The cover over a small servo's gears also holds the output shaft's upper bearing. Heights count from the servo's underside at the output end, places from the output axis, y toward the motor.

- It sits on a case rim at z 17.6, 19.6 x 35.8 mm, y -8.8 to 27, which has a locating lip 0.6 mm high.
- Bearing: 10 mm outside, z 18.7 to 21.2, loaded sideways with 64 N when the robot's weight tilts the output.
- Three fixed gear pins end at z 22.6: 1.0 mm at (2.91, 19.21), 1.2 at (-2.49, 14.68), 1.5 at (2.46, 9.18), each placed within 0.04 mm. Their gears' upper thrust faces are at z 20.95, 19.7 and 17.25. The wheel on the 1.2 mm pin, 11.7 mm across, turns between z 18.7 and 20.9; the one on the 1.5 mm pin, 11.8 mm across, turns below z 18.45.
- The output's hub, 7.9 mm across, turns above z 22.5; its disc turns above z 24.4.
- Four 1.4 mm screws, heads 2.1 x 0.9 mm, seat at z 21.2: x ±7.85, y -5.6 and 25.
- A frame key, 2 mm wide and 1.5 mm deep and tall, enters the top edge at y -8.8.
- A glued nameplate, 14 mm wide, 12 mm long and 0.1 mm thick, lies flush in the top, its centre at x 0, y 16.

The bearing and the pins set the heights. Near the output the top must stay under the hub, so it ends at z 22.2. A roof at that height would leave the first gear's pin less than half a millimetre of socket. Behind the hub I raise the roof to 23.2, still 1.2 mm under the disc, and that pin gets 1.45 mm.

The bearing sits in a closed ring with a 0.9 mm wall, which spreads the 64 N better than separate ribs. The ceiling is 0.2 mm above the bearing, so the shaft can float but the bearing can't walk off. Bosses hold the pins and end 0.2 mm above each gear; ribs tie them to the walls.

PA6-GF30 is stiff enough for a 0.8 mm roof, and moulding forms the seat, sockets and recesses in one draw, with 0.5° draft on the walls. The screw heads sink below the top in recesses open to the corners. A round-ended notch, 2.3 mm wide and 2.2 mm deep, takes the frame's key. At 2.0 mm deep, its round end would stop a square-cornered key 1.42 mm in, 0.08 mm short; at 2.2 mm the key has 0.12 mm to spare.

The model, in CadQuery:

```python
"""Top case."""

import math
import cadquery as cq


def polar(radius, degrees, about=(0, 0)):
    return about[0] + radius * math.cos(math.radians(degrees)), about[1] + radius * math.sin(math.radians(degrees))


LENGTH, WIDTH, HEIGHT = 35.8, 19.6, 25.0
NEAR_Y = -8.8  # output end of the case, from the output axis
FAR_Y = NEAR_Y + LENGTH
NEAR_R = 4.5
FAR_R = 2.0
BOTTOM_H, MIDDLE_H, TOP_H = 5.1, 12.5, 4.6
STEP_H = 1.8  # under the motor
SEAM_Z = BOTTOM_H + MIDDLE_H
TOP_Z = SEAM_Z + TOP_H
ROOF_Z = HEIGHT - STEP_H
ROOF_Y, ROOF_R = 4.7, 14.0  # curved front of the raised roof
STEP_INSET = 0.1
EDGE_R, BLEND_R = 0.3, 0.2  # outer edges; rims of the notch and of the screw recesses
NOTCH_W, NOTCH_H = 2.3, 1.6
NOTCH_DEPTH = 2.2  # the round end clears a square-cornered key, 2 wide and 1.5 deep
WALL, SKIN, RIB = 1.1, 0.8, 0.8  # side walls; roof; ribs
ROOM_R, FLOOR_R = 0.4, 0.25  # inside corners
DRAFT = 0.5
LIP_INSET, LIP_H, LIP_PLAY, LIP_GAP = 0.55, 0.6, 0.03, 0.1  # stepped lip at the seam
PLATE_W, PLATE_L, PLATE_T, PLATE_R, PLATE_Y = 14.0, 12.0, 0.1, 1.0, 16.0  # nameplate
PLATE_PLAY = 0.15
CASE_SCREW_D = 1.4
SCREW_PLAY = 0.15
SCREW_SPAN = 15.7
SCREW_NEAR_Y = -5.6
SCREW_FAR_Y = 25.0
SCREWS = [(side * SCREW_SPAN / 2, y) for y in (SCREW_NEAR_Y, SCREW_FAR_Y) for side in (-1, 1)]
COLUMN_R = 1.6
RECESS_R, RECESS_Z = 1.3, 21.2
RECESS_MOUTH_X, RECESS_MOUTH_Y = 6.8, -6.0
STAGE_2 = dict(module=0.3, pinion=9, wheel=38, face=2.0, wheel_tip=0.55)
STAGE_3 = dict(module=0.4, pinion=9, wheel=28, face=2.9, wheel_tip=0.8)
STAGE_4 = dict(module=0.5, pinion=9, wheel=29, face=5.2, wheel_tip=0.55)


def centres(stage):
    return stage["module"] * (stage["pinion"] + stage["wheel"]) / 2


TO_THIRD = 75
TO_SECOND = 132
TO_FIRST = 40
THIRD_AT = polar(centres(STAGE_4), TO_THIRD)
SECOND_AT = polar(centres(STAGE_3), TO_SECOND, THIRD_AT)
FIRST_AT = polar(centres(STAGE_2), TO_FIRST, SECOND_AT)
END_PLAY, GEAR_GAP, TIP_GAP = 0.2, 0.45, 0.3  # a gear's float; between gears that overlap; between teeth and case
UPPER_BEARING = dict(d=10, width=2.5)  # MR106
SEAT_WALL, SEAT_H = 0.9, 2.4  # of the upper bearing
SHAFT_HOLE, WHEEL_ROOM_R = 7.4, 7.85
LEAD_IN = 0.3
CEILING = TOP_Z - SKIN
ROOF_CEILING = ROOF_Z - PLATE_T - SKIN
UPPER_BEARING_Z = CEILING - END_PLAY - UPPER_BEARING["width"]
THIRD_TOP = UPPER_BEARING_Z - GEAR_GAP
SECOND_WHEEL_Z = THIRD_TOP + GEAR_GAP
SECOND_TOP = SECOND_WHEEL_Z + STAGE_2["face"]
FIRST_TOP = SECOND_TOP + GEAR_GAP - END_PLAY
DISH_H = 1.0
FIRST_PIN = dict(at=FIRST_AT, d=1.0, boss_r=1.3, head=FIRST_TOP)
SECOND_PIN = dict(at=SECOND_AT, d=1.2, boss_r=1.3, head=SECOND_TOP - DISH_H)
THIRD_PIN = dict(at=THIRD_AT, d=1.5, boss_r=1.6, head=THIRD_TOP - DISH_H)
PINS = (FIRST_PIN, SECOND_PIN, THIRD_PIN)
PIN_LEAD = 0.15
PIN_TOP_Z = 22.6
THIRD_RIB_ANGLE = 20  # keeps the rib off the roof's step
SEAT_PLAY = 0.05
BEYOND = 12  # a cutter's run past the piece


def level(z):
    return cq.Workplane("XY", origin=(0, 0, z))


def slope(height, angle=DRAFT):
    return height * math.tan(math.radians(angle))


def tip_radius(stage):
    return stage["module"] * (stage["wheel"] / 2 + stage["wheel_tip"])


def cone(at, z, bottom_r, top_r, height):
    return cq.Workplane(obj=cq.Solid.makeCone(bottom_r, top_r, height, cq.Vector(at[0], at[1], z)))


def case_outline(inset=0.0):
    return (
        cq.Sketch()
        .push([(0, (NEAR_Y + FAR_Y) / 2)])
        .rect(WIDTH - 2 * inset, LENGTH - 2 * inset)
        .reset()
        .vertices("<Y")
        .fillet(NEAR_R - inset)
        .reset()
        .vertices(">Y")
        .fillet(FAR_R - inset)
        .reset()
    )


def corner_blocks(radius, screws=SCREWS):
    """The case's corners, rounded about their screws."""
    reach = BEYOND / 2 - radius
    return (
        cq.Sketch()
        .push([(x + math.copysign(reach, x), y + math.copysign(reach, y)) for x, y in screws])
        .rect(BEYOND, BEYOND)
        .reset()
        .vertices()
        .fillet(radius)
        .reset()
    )


def room_outline(inset=WALL, column=COLUMN_R, rounded=True):
    """The inside of the case, between the screw columns."""
    room = case_outline(inset).face(corner_blocks(column), mode="s")
    if rounded:
        wire = room.circle(WHEEL_ROOM_R).clean().wires().val()
        wire = wire.offset2D(-ROOM_R)[0].offset2D(ROOM_R)[0]
        room = cq.Sketch().face(wire)
    return room


def notch_outline(grow=0.0):
    return cq.Sketch().push([(0, NEAR_Y)]).slot(2 * NOTCH_DEPTH - NOTCH_W, NOTCH_W + 2 * grow, 90).reset()


def notch_rim(z):
    return cq.selectors.BoxSelector(
        (-NOTCH_W, NEAR_Y, z - BLEND_R / 10),
        (NOTCH_W, NEAR_Y + NOTCH_DEPTH + BLEND_R, z + BLEND_R / 10),
    )


def roof_outline(inset):
    return case_outline(inset).push([(0, ROOF_Y + ROOF_R)]).circle(ROOF_R + STEP_INSET - inset, mode="i").reset()


def rib_outline(start, end):
    dx, dy = end[0] - start[0], end[1] - start[1]
    middle = ((start[0] + end[0]) / 2, (start[1] + end[1]) / 2)
    return cq.Sketch().push([middle]).slot(math.hypot(dx, dy), RIB, math.degrees(math.atan2(dy, dx))).reset()


def to_wall(place, side):
    """A rib's end, within the side wall."""
    return side * (WIDTH / 2 - WALL), place[1]


seat_r = UPPER_BEARING["d"] / 2
top = level(SEAM_Z).placeSketch(case_outline()).extrude(TOP_H, taper=DRAFT).edges(">Z").fillet(EDGE_R)
roof = (
    level(CEILING)
    .placeSketch(roof_outline(STEP_INSET))
    .extrude(ROOF_Z - CEILING, taper=DRAFT)
    .edges(">Z")
    .fillet(EDGE_R)
)
top = top.union(roof)

# Gear room, narrowed under the screw recesses and the notch
room = (
    level(SEAM_Z)
    .placeSketch(room_outline())
    .extrude(CEILING - SEAM_Z, taper=DRAFT)
    .edges(">Z")
    .fillet(FLOOR_R)
    .cut(
        level(CEILING)
        .placeSketch(corner_blocks(RECESS_R + SKIN + SEAT_PLAY))
        .extrude(RECESS_Z - SKIN - CEILING, taper=DRAFT)
    )
    .cut(level(CEILING).placeSketch(notch_outline(WALL)).extrude(TOP_Z - NOTCH_H - SKIN - CEILING, taper=DRAFT))
)
top = top.cut(room)
roof_room = roof_outline(WALL + FLOOR_R + STEP_INSET).face(corner_blocks(RECESS_R + WALL), mode="s")
top = top.cut(level(CEILING).placeSketch(roof_room).extrude(ROOF_CEILING - CEILING, taper=DRAFT))
top = top.cut(
    level(SEAM_Z)
    .placeSketch(room_outline(LIP_INSET - LIP_PLAY, COLUMN_R - LIP_GAP, False))
    .extrude(LIP_H + LIP_GAP, taper=DRAFT)
)

# Pin bosses, tied to the walls by ribs; the third's is cut back where the second wheel passes
for pin in PINS:
    boss_z = pin["head"] + END_PLAY
    boss_h = ROOF_CEILING - boss_z
    boss = cone(pin["at"], boss_z, pin["boss_r"], pin["boss_r"] + slope(boss_h), boss_h)
    if pin is THIRD_PIN:
        for end in (
            to_wall(polar(centres(STAGE_3), THIRD_RIB_ANGLE, THIRD_AT), 1),
            polar(seat_r + SEAT_WALL, TO_THIRD),
        ):
            boss = boss.union(
                level(CEILING - SEAT_H + LEAD_IN)
                .placeSketch(rib_outline(THIRD_AT, end))
                .extrude(ROOF_CEILING - CEILING + SEAT_H - LEAD_IN, taper=-DRAFT)
            )
        wheel_r = tip_radius(STAGE_2) + TIP_GAP
        boss = boss.cut(cone(SECOND_AT, boss_z, wheel_r, wheel_r - slope(boss_h), boss_h))
    else:
        boss = boss.union(
            level(ROOF_CEILING)
            .placeSketch(rib_outline(to_wall(pin["at"], -1), to_wall(pin["at"], 1)))
            .extrude(CEILING + LIP_GAP - ROOF_CEILING)
        )
    top = top.union(boss)
for pin in PINS:
    boss_z = pin["head"] + END_PLAY
    pin_r = pin["d"] / 2
    top = top.cut(level(boss_z).pushPoints([pin["at"]]).circle(pin_r).extrude(PIN_TOP_Z - boss_z))
    top = top.cut(cone(pin["at"], boss_z, pin_r + PIN_LEAD, pin_r, PIN_LEAD))

# Seat of the upper bearing, a closed ring
seat_z = CEILING - SEAT_H
top = (
    top.union(cone((0, 0), seat_z, seat_r + SEAT_WALL - slope(SEAT_H), seat_r + SEAT_WALL, SEAT_H))
    .cut(level(seat_z).circle(seat_r).extrude(SEAT_H))
    .cut(cone((0, 0), seat_z, seat_r + LEAD_IN, seat_r, LEAD_IN))
    .cut(level(CEILING).circle(SHAFT_HOLE / 2).extrude(SKIN))
)

# Screw recesses, open to the corners
recesses = (
    level(RECESS_Z)
    .pushPoints(SCREWS[:2])
    .circle(RECESS_R)
    .extrude(ROOF_Z - RECESS_Z)
    .pushPoints([(side * (RECESS_MOUTH_X + BEYOND / 2), RECESS_MOUTH_Y - BEYOND / 2) for side in (-1, 1)])
    .rect(BEYOND, BEYOND)
    .extrude(ROOF_Z - RECESS_Z)
)
top = top.cut(recesses)
top = top.cut(
    level(RECESS_Z).placeSketch(corner_blocks(RECESS_R, SCREWS[2:])).extrude(ROOF_Z - RECESS_Z, taper=-DRAFT)
)
hole_r = (CASE_SCREW_D + SCREW_PLAY) / 2
for screw in SCREWS:
    top = top.cut(cone(screw, SEAM_Z, hole_r + slope(RECESS_Z - SEAM_Z), hole_r, RECESS_Z - SEAM_Z))

top = top.cut(level(TOP_Z - NOTCH_H).placeSketch(notch_outline()).extrude(NOTCH_H, taper=-DRAFT))
top = top.edges(notch_rim(TOP_Z)).fillet(BLEND_R)
for z in (TOP_Z, RECESS_Z):
    top = (
        top.edges("|Y")
        .filter(
            lambda edge: abs(edge.Center().z - z) < BLEND_R / 2
            and math.isclose(abs(edge.Center().x), RECESS_MOUTH_X, abs_tol=1e-5)
        )
        .fillet(BLEND_R)
    )
plate = (  # nameplate recess
    level(ROOF_Z - PLATE_T)
    .center(0, PLATE_Y)
    .rect(PLATE_W + 2 * PLATE_PLAY, PLATE_L + 2 * PLATE_PLAY)
    .extrude(PLATE_T)
    .edges("|Z")
    .fillet(PLATE_R + PLATE_PLAY)
)
top = top.cut(plate)

result = top
```
